- Product: a palletizing robot whose tool is kept level by rods. This eye ends one rod and turns on an overhung pin.
- Datum: the face under the eye's cap.
- Bearings: two taper rollers, 30 × 62 × 17.25 mm, load centres about 35 mm apart. The outer one's cone ends 1 mm below the datum. Their cages need 53 mm clear between the cups.
- Seal at the far end: 40 × 62 × 7 mm.
- Cap: 94 mm in diameter, four M8 screws on a 75 mm circle.
- Rod: steel tube 35 × 5 mm, square to the pin, 25 mm below the datum.
- Pull along the rod: 5 kN held, about 15 kN in an emergency stop.
- Quantity: 300 a year.

The rod is a steel tube, so the eye is made of S355 and welded to it. It is turned from thick tube, which spares drilling out a large core.

For load centres 35 mm apart, the two cups stand back to back on a shoulder, 6.5 mm wide and bored to 53 mm for the cages. The outer cup's back lies 18.25 mm below the datum and the inner one's 24.75 mm. With the seal behind it, this fills a width of 50 mm.

The seats are 61.95 mm, a press fit for the cups. Welding would pull them out of round, so they are bored to size afterwards.

The outside matches the cap's 94 mm and leaves 16 mm of wall for the M8 threads. Even 15 kN gives only about 11 MPa there. A flat-bottomed socket, 35.5 mm wide and 4 mm deep, locates the tube for welding.

The part in CadQuery (millimetres):

```python
"""Mast eye."""

import cadquery as cq

CUP_GRIP = 0.05  # by which a bore is smaller than its bearing's cup (P7)
PITCH = {3: 0.5, 4: 0.7, 5: 0.8, 6: 1, 8: 1.25, 10: 1.5, 12: 1.75, 16: 2}
TAP_DRILL = {3: 2.5, 4: 3.3, 5: 4.2, 6: 5, 8: 6.8, 10: 8.5, 12: 10.2, 16: 14}

B30206 = {"od": 62, "t": 17.25}
EYE_D = 94
EYE_WIDTH = 50
EYE_BORE = B30206["od"] - CUP_GRIP
EYE_SHOULDER = (53, 6.5)
CONE_SUNK = 1
OUTER_CUP = CONE_SUNK + B30206["t"]  # from the cap's face to the back of each cup
INNER_CUP = OUTER_CUP + EYE_SHOULDER[1]
FRONT_CAP = {"size": 8, "pcd": 75, "count": 4}
ROD_D = 35
ROD_SOCKET = 4


def bearing_eye():
    return (
        cq.Workplane("XY")
        .circle(EYE_D / 2)
        .circle(EYE_SHOULDER[0] / 2)
        .extrude(-EYE_WIDTH)
        .faces(">Z")
        .workplane(origin=(0, 0, 0))
        .hole(EYE_BORE, OUTER_CUP)
        .faces("<Z")
        .workplane(origin=(0, 0, -EYE_WIDTH))
        .hole(EYE_BORE, EYE_WIDTH - INNER_CUP)
        .faces("<Z or >Z")
        .edges()
        .chamfer(1)
    )


def tapped(body, cap, thread):
    """Blind holes tapped thread deep. Threads are plain, at their major diameter."""
    size = cap["size"]
    return (
        body.faces(">Z")
        .workplane(origin=(0, 0, 0))
        .polarArray(cap["pcd"] / 2, 0, 360, cap["count"])
        .cboreHole(TAP_DRILL[size], size, thread, thread + 3 * PITCH[size])
    )


def tube_socket(d, width):
    """A flat-bottomed seat that locates the tube for welding, on an eye's -x side."""
    return (
        cq.Workplane("YZ", origin=(-d / 2, 0, -width / 2))
        .circle((ROD_D + 0.5) / 2)
        .extrude(ROD_SOCKET)
    )


result = tapped(bearing_eye(), FRONT_CAP, 16).cut(tube_socket(EYE_D, EYE_WIDTH))
```
